- Joins a hose to the hydraulic oil tank of a tracked carrier: one for suction, one for return.
- The tank wall is 3 mm steel with a 23 mm hole. The joint to it is welded and must be oil-tight.
- The hose has a 19 mm bore and is held by a band clamp. It must not slip off under vibration.
- Oil at up to 0.3 bar; the suction side must be throttled as little as possible.
- The hose must not touch the weld, and needs a straight seat of at least 25 mm.
- Room: 50 mm outward from the wall.
- 120 a year.

A round piece with a bore, a shoulder and a bead is a simple turning job, and mild steel S235 welds well to the tank.

A spigot 22.6 mm in diameter and 3 mm long drops into the 23 mm hole, and centres the tail while it is welded. Above it a 29 mm collar bears on the wall and takes the fillet weld. The collar is 8 mm high, which keeps the hose's end off the weld.

The nose is 19 mm in diameter, the hose's own bore, and runs out to 40 mm from the wall. Near its end a bead of 20 mm diameter holds the hose behind the clamp, and a taper leads the hose on. Between collar and bead lie 27 mm for hose and clamp. The bore is 16 mm. That leaves a 1.5 mm wall, and as wide a way for the oil as this hose size sensibly allows.

The model, in OpenSCAD:

```openscad
// Large hose tail.

$fn = 96;

TANK_T = 3;
LARGE_TAIL = 25;
TAIL_LENGTH = 40;
NOSE = 19;
BORE = 16;
BEAD = [0.5, 5];  // rise, width

// The outside of a hose nose that ends in a bead, as [radius, z] from its root.
function beaded(nose, root, end) = [
    [nose / 2, root],
    [nose / 2, end - BEAD[1]],
    [nose / 2 + BEAD[0], end - BEAD[1]],
    [nose / 2 + BEAD[0], end - 2],
    [nose / 2 - BEAD[0], end]
];

// A stub with a spigot for a hole 2 smaller than d; z = 0 bears on the tank.
module weld_stub(d, length, bore, nose) {
    r = d / 2;
    rotate_extrude()
        polygon(concat(
            [
                [bore / 2, -TANK_T],
                [r - 1.2, -TANK_T],
                [r - 1.2, 0],
                [r + 2, 0],
                [r + 2, 8]
            ],
            beaded(nose, 8, length),
            [[bore / 2, length]]
        ));
}

weld_stub(LARGE_TAIL, TAIL_LENGTH, BORE, NOSE);
```
